Plate that gauges coins by diameter. Millimetres, from the track's centre; it tilts 30°, front high; angles from the front, anticlockwise seen from above.
- Coins: 16.25, 18.75, 19.75, 21.25, 22.25, 23.25, 24.25, 25.75; thickness 1.67–2.38. Pushed from 82° to −80°, smallest dropping first. Heap at the rear: 25 N.
- Chute dividers: below 0°, ±18.4°, ±37.9°, ±59.5°.
- Carrier disc, radius 114.5: underside 0.8 up within radius 84.5, 0.2 outside; pockets start at 83.7.
- Gearbox below: bush 13 across; four screw sleeves 6 across, 13 forward and 35 back, ±15 sideways.
- Stand: upright 2.9 screws 36 forward and 45 back, ±38.
- Parts on top, 2.9 screws: radius 120.5 (±80°, ±114°, ±156°); radius 128, 5 up (±30°).
- Boards 9 below: screws at radius 117.2 (0°, ±59.5°), 73.5 (±37.9°), 96 (±88°), 85.6 and 109.6 (120°). Sensors look up at 97.6 (−94°, 120°).
20,000 yearly.

The closest coins differ by 1.0 mm, so the reference and all window edges belong in one precision moulding, formed by one mould half. ABS holds its size well enough for that.

A fence ring, radius 80 to 84 mm and 0.8 mm high, locates the coins and also carries the disc. Each window starts 1.4 mm outside the fence, which leaves a lip. It ends 0.5 mm beyond its coin's diameter. The next coin, at least 1.0 mm larger, still overlaps the outer edge by 0.5 mm and passes on.

Each window closes in a 20° ramp that lifts out a coin that has only dipped.

The plate is 2.5 mm thick. A 10 mm deep skirt and ribs below stiffen it against the heap. Four cups have level floors, so upright screws seat squarely in the tilted plate. Bosses below carry the sensor boards, and the motor's sleeves pass through clearance holes.

The model, in FreeCAD:

```python
"""Sorting plate."""

import FreeCAD as App
import Part
from FreeCAD import Vector
from math import atan, cos, degrees, radians, sin, tan

WALL = 2.5
DRAFT = 1
BOSS_D, PILOT_D, CLEAR_D = 6.5, 2.3, 3.3  # for 2.9 tapping screws
BINS = 8
BIN_PITCH = 21
BIN_ANGLES = [BIN_PITCH * ((BINS - 1) / 2 - k) for k in range(BINS)]
DIVIDERS = [a - BIN_PITCH / 2 for a in BIN_ANGLES[:-1]]
COINS = (16.25, 18.75, 19.75, 21.25, 22.25, 23.25, 24.25, 25.75)  # euro coins: 1, 2, 10, 5, 20 cent, 1 euro, 50 cent, 2 euro
TILT = 30
PLATE_R = 125
RIM_H = 10
RIB_H = 6
GAUGE_R, GAUGE_LIP, GAUGE_PLAY = 84, 1.4, 0.5
FENCE_W, FENCE_H = 4, 0.8  # coins are gauged from this ring of the plate, and the disc rides on it
BARS = [82] + [degrees(atan(tan(radians(a)) * cos(radians(TILT)))) for a in DIVIDERS] + [-80]  # plumb over the dividers
BAR_LAND, BAR_RAMP, BAR_NOSE = 0.8, 20, 0.5  # each window ends in a ramp, which lifts a coin that has only dipped
WELLS, WELL_D, WELL_DEEP = [Vector(x, y, 0) for x in (-36, 45) for y in (-38, 38)], 12, 4
POCKET_R = 97.6
GUIDE_H = 5
RIM_SCREW_R = 120.5
GUIDE_SCREWS = (80, -80)
COIN_WALL_SCREWS = (114, 156, -156, -114)
CLIPS = (30, -30)
CLIP_R = 128
COUNT_SCREWS = [(117.2, a) for a in BARS[1::3]] + [(73.5, a) for a in BARS[2::4]] + [(96, 88), (96, -88)]
RUN_EYE, COIN_EYE, EYE_D = -94, 120, 6  # the running sensor sees only empty pockets, between the last window and the heap
SENSOR_SCREWS = (12, -12)  # along the radius, from the coin eye
BOARD_DROP = 9
GEARBOX_X, BUSH_D = -11, 13  # its middle, from the shaft, and the bush that centres it
GEARBOX_HOLES = [(GEARBOX_X + x, y) for x in (-24, 24) for y in (-15, 15)]
MOTOR_SCREWS = [Vector(-x, y, 0) for x, y in GEARBOX_HOLES]  # the motor lies toward the rear
SLEEVE_D = 6
SLEEVE_PLAY = 0.1
UP, DOWN = Vector(0, 0, 1), Vector(0, 0, -1)


def slope(angle):
    return tan(radians(angle))


def polar(r, angle, z=0):
    return Vector(-r * cos(radians(angle)), -r * sin(radians(angle)), z)


def turned(points):
    """A profile of (r, z) points, revolved about the shaft."""
    profile = [Vector(r, 0, z) for r, z in points]
    return Part.Face(Part.makePolygon(profile + profile[:1])).revolve(Vector(0, 0, 0), UP, 360)


def placed(shape, places):
    """Copies of a shape at the given places."""
    return [shape.translated(p) for p in places]


def post(height, d=BOSS_D, root=UP):
    """A drafted boss whose tip, of diameter d, lies at the origin, with its root in the given direction."""
    return Part.makeCone(d / 2, d / 2 + height * slope(DRAFT), height, Vector(0, 0, 0), root)


def pilot(depth, root=UP):
    """The drafted hole for a tapping screw."""
    return Part.makeCone(PILOT_D / 2, PILOT_D / 2 - depth * slope(0.5), depth, Vector(0, 0, 0), root)


def rib(start, end, height, root=1.6, angle=0.6):
    """A drafted rib between two points, which rises or hangs by height."""
    run = end - start
    x, z = run.Length / 2, root / 2
    inset = abs(height) * slope(angle)
    shape = Part.makeWedge(-x, 0, -z, inset - z, inset - x, x, abs(height), z, z - inset, x - inset)
    rise = Vector(0, 0, height)
    shape.Placement = App.Placement(start + run * 0.5, App.Rotation(run, rise, run.cross(rise), "XYZ"))
    return shape


def well(grow=0):
    """A cup in the sorting plate whose floor is level, for an upright screw."""
    r = WELL_D / 2 + grow
    above = Part.makeBox(60, 60, 40, Vector(-30, -30, -grow))
    above = above.rotated(Vector(0, 0, 0), Vector(0, 1, 0), -TILT).translated(Vector(0, 0, -WELL_DEEP))
    return Part.makeCone(r - 0.2, r, 14, Vector(0, 0, -14)).common(above)


def window_bar(angle, d):
    run = BAR_LAND + (WALL - BAR_NOSE) / slope(BAR_RAMP)
    origin, along = polar(GAUGE_R - 1, angle), polar(1, angle + 90)
    section = [(0, 0), (0, -WALL), (run, -WALL), (run, BAR_NOSE - WALL), (BAR_LAND, 0), (0, 0)]
    outline = Part.makePolygon([origin + along * x + UP * z for x, z in section])
    return Part.Face(outline).extrude(polar(d + 3, angle))


def windows():
    """The row of coin windows, as one stepped opening."""
    r0 = GAUGE_R + GAUGE_LIP
    first = last = polar(r0, BARS[0])
    edges = []
    for d, start, end in zip(COINS, BARS, BARS[1:]):
        r = GAUGE_R + d + GAUGE_PLAY
        edges.append(Part.makeLine(last, polar(r, start)))
        last = polar(r, end)
        edges.append(Part.Arc(polar(r, start), polar(r, (start + end) / 2), last).toShape())
    edges.append(Part.makeLine(last, polar(r0, BARS[-1])))
    edges.append(Part.Arc(polar(r0, BARS[-1]), polar(r0, (BARS[0] + BARS[-1]) / 2), first).toShape())
    return Part.Face(Part.Wire(edges)).extrude(DOWN * WALL)


bush = BUSH_D / 2 + 0.075
plate = turned([(bush, 0), (PLATE_R - 0.15, 0), (PLATE_R, -RIM_H), (PLATE_R - 2, -RIM_H), (PLATE_R - 2.15, -WALL), (bush, -WALL)])
plate = plate.rotated(Vector(0, 0, 0), UP, 180 + CLIPS[0])  # the seam of the rim runs under a clip post
plate = plate.fuse(turned([(GAUGE_R - FENCE_W, 0), (GAUGE_R, 0), (GAUGE_R, FENCE_H), (GAUGE_R - FENCE_W, FENCE_H)]))

# ribs between the wells and out to the rim
corners = [w + DOWN * WALL for w in WELLS]
for i, k in ((0, 1), (0, 2), (1, 3)):
    plate = plate.fuse(rib(corners[i], corners[k], -RIB_H))
for a in (95, 147, 166, -166, -147, -95):
    plate = plate.fuse(rib(corners[2 + (a < 0)], polar(PLATE_R - 1, a, -WALL), -RIB_H))

# wells, with slots for their screws
clearance = Part.makeCone(WELL_D / 2 + WALL - 0.4, WELL_D / 2 + WALL - 0.25, RIM_H, Vector(0, 0, 0), DOWN)
plate = plate.cut(placed(clearance, corners))
plate = plate.fuse(placed(well(WALL), WELLS)).cut(placed(well(), WELLS))
slot = Part.makeBox(4.2, CLEAR_D, 30, Vector(WALL / 2 * sin(radians(TILT)) - 2.1, -CLEAR_D / 2, -15))
plate = plate.cut(placed(slot, WELLS))

# bosses along the rim
for a in GUIDE_SCREWS + COIN_WALL_SCREWS:
    screw = polar(RIM_SCREW_R, a, 1 - BOARD_DROP)
    boss = post(BOARD_DROP - 2).rotated(Vector(0, 0, 0), UP, 180 + a)  # its seam runs inside the rim
    plate = plate.fuse(boss.translated(screw)).cut(pilot(BOARD_DROP - 1).translated(screw))

# clip posts outside the rim
for a in CLIPS:
    plate = plate.fuse(rib(polar(PLATE_R - 1, a, -RIM_H), polar(CLIP_R, a, -RIM_H), RIM_H, 4))
clips = [polar(CLIP_R, a, GUIDE_H) for a in CLIPS]
plate = plate.fuse(placed(post(GUIDE_H + RIM_H, 7, DOWN), clips)).cut(placed(pilot(GUIDE_H + RIM_H, DOWN), clips))

# bosses for the sensor boards
seats = [polar(POCKET_R - x, COIN_EYE, -BOARD_DROP) for x in SENSOR_SCREWS]
seats += [polar(r, a, -BOARD_DROP) for r, a in COUNT_SCREWS]
plate = plate.fuse(placed(post(BOARD_DROP - 2), seats)).cut(placed(pilot(7.2), seats))

# windows, motor screws and sensor eyes
plate = plate.cut(windows())
for places, d in ((MOTOR_SCREWS, SLEEVE_D + SLEEVE_PLAY), ([polar(POCKET_R, a) for a in (RUN_EYE, COIN_EYE)], EYE_D)):
    plate = plate.cut(placed(Part.makeCylinder(d / 2, WALL, Vector(0, 0, -WALL)), places))
for a, d in zip(BARS[1:], COINS):
    plate = plate.fuse(window_bar(a, d))

result = plate.removeSplitter()
Part.show(result)
```
